A robot's foot stands on a bench and is open underneath. We need a lid for it that also carries the electronics and takes the heat of a braking resistor.

The foot has a recess 86.5 mm across and 3.2 mm deep round a 71 mm opening. Four M3 threads lie on a 78.5 mm circle, at 70°, 160°, 200° and 290°. Nothing may stand below the sole.

On the inside, a 69 mm circuit board stands on four M2.5 spacers with 3 mm threaded studs, on a 61 mm circle from 45°. The resistor lies flat under the board, held by one M3 screw at x = −10.5, y = 2 mm from the centre. It gives off 150 W for up to a second when the arm brakes.

1,200 are needed each year.

The heat decides the material. A 3 mm disc of 5052-H32 aluminium, 86 mm across, weighs 47 g and takes up about 42 J for each degree. One second at 150 W warms it by less than 4 °C once the heat has spread, so the resistor needs no separate heat sink. For a moment, though, the metal under the middle of its 21 × 16 mm back gets some 40 °C warmer, so the resistor must be rated for 150 W for a second on a back that warm.

The disc is laser-cut and left bare. In the 3.2 mm recess it stays 0.2 mm above the bench. The four fixing holes are countersunk from below, so their screws don't touch the bench either. Each countersink leaves only about 0.4 mm to the disc's edge, because the foot's threads lie so far out.

The spacers and the resistor's screw go into threads in the disc itself: four 2.5 mm holes and one 3 mm hole. No nuts are needed underneath, and 3 mm of metal takes the studs' full length. The board and resistor come out with the lid as one unit.

The part in CadQuery (millimetres):

```python
"""Bottom cover."""

import math
import cadquery as cq

CLEAR = {2: 2.4, 2.5: 2.8, 3: 3.4, 4: 4.5, 6: 6.6}
SUNK_HEAD = 2.24  # ISO 10642, times the thread
COVER_D = 86
COVER_T = 3
COVER_PCD = 78.5
COVER_ANGLES = (70, 160, 200, 290)
MAIN_BOARD_PCD = 61
DUMP_AT = (-15.5, 2)
DUMP_HOLE = 5


def polar(radius, angle):
    return radius * math.cos(math.radians(angle)), radius * math.sin(math.radians(angle))


def circle_of(count, pcd, start=0):
    return [polar(pcd / 2, start + 360 * k / count) for k in range(count)]


COVER_HOLES = [polar(COVER_PCD / 2, a) for a in COVER_ANGLES]
MAIN_BOARD_HOLES = circle_of(4, MAIN_BOARD_PCD, 45)
DUMP_SCREW = (DUMP_AT[0] + DUMP_HOLE, DUMP_AT[1])

cover = (
    cq.Workplane("XY")
    .circle(COVER_D / 2)
    .extrude(COVER_T)
    # countersunk from below, where y runs the other way
    .faces("<Z")
    .workplane(origin=(0, 0, 0))
    .pushPoints([(x, -y) for x, y in COVER_HOLES])
    .cskHole(CLEAR[3], SUNK_HEAD * 3, 90)
    .faces(">Z")
    .workplane(origin=(0, 0, 0))
    .pushPoints(MAIN_BOARD_HOLES)
    .hole(2.5)
    .faces(">Z")
    .workplane(origin=(0, 0, 0))
    .pushPoints([DUMP_SCREW])
    .hole(3)
)

result = cover
```
